A slide-in battery on a spraying drone needs a soft bed between it and the metal deck.

- The battery is 88 × 288 mm, weighs 1.35 kg and sees 3 g on landing. Its contacts need its underside 5 mm above the deck.
- Datum: centre of the battery, x across its 88 mm width, y along its length.
- Button-head screws stand up from the deck, 9.5 mm across and 2.75 mm high, at (-3.3, ±50.1), (-26.3, ±89.9), (34.8, ±72.1) and (11.8, ±111.9). None may touch the battery.
- A contact socket stands at x = -44. Guide rails stand at y = ±144.5.
- The bed stays on the deck when the battery slides out along x.
- Outdoor use, -20 to 50 °C.
- 200 a year.

The bed must fill a 5 mm gap and keep eight screw heads off the battery. I use 5 mm soft closed-cell EPDM foam sheet over the full 88 × 288 mm footprint, with 4 mm corner radii, bonded to the deck.

At 3 g the battery presses with 1.35 × 3 × 9.81 = 40 N on about 24,000 mm², or 1.6 kPa. Soft closed-cell EPDM takes at least 14 kPa to squeeze by a quarter, so it gives about 0.15 mm here and holds its height. It also soaks up no water. A soft open-cell foam could sink by a millimetre or more and take the contacts out of line.

Eight 14 mm through-holes clear the 9.5 mm heads by 2.25 mm all round. The heads end 2.25 mm below the battery. Beside the outermost holes 2.2 mm of foam remains, which is enough once the pad is stuck down.

Laser cutting makes outline and holes in one pass and needs no die for 200 pieces.

The model, in FreeCAD:

```python
"""Battery pad."""

import math
import FreeCAD as App
import Part
from FreeCAD import Vector

ARMS = [-90 + 60 * k for k in range(6)]  # directions of the drone's six arms, in degrees; the screws hold their roots
ROOT_FROM = 134
ROOT_L = 56
ROOT_AT = ROOT_FROM + ROOT_L / 2
ROOT_SCREWS = [(x, y) for x in (-22, 22) for y in (-23, 23)]
BATTERY, BATTERY_X, BATTERY_PAD = (88, 288, 25), 136, 5


def about(angle, x, y):
    a = math.radians(angle)
    return x * math.cos(a) - y * math.sin(a), x * math.sin(a) + y * math.cos(a)


ROOT_HOLES = [about(a, ROOT_AT + x, y) for a in ARMS for x, y in ROOT_SCREWS]

pad = Part.makeBox(BATTERY[0], BATTERY[1], BATTERY_PAD, Vector(-BATTERY[0] / 2, -BATTERY[1] / 2, 0))
pad = pad.makeFillet(4, [e for e in pad.Edges if abs(e.CenterOfMass.z - BATTERY_PAD / 2) < 0.01])
pad = pad.cut([
    Part.makeCylinder(7, BATTERY_PAD + 2, Vector(x - BATTERY_X, y, -1))
    for x, y in ROOT_HOLES if x > BATTERY_X - BATTERY[0] / 2  # round the screw heads
])

result = pad
Part.show(result)
```
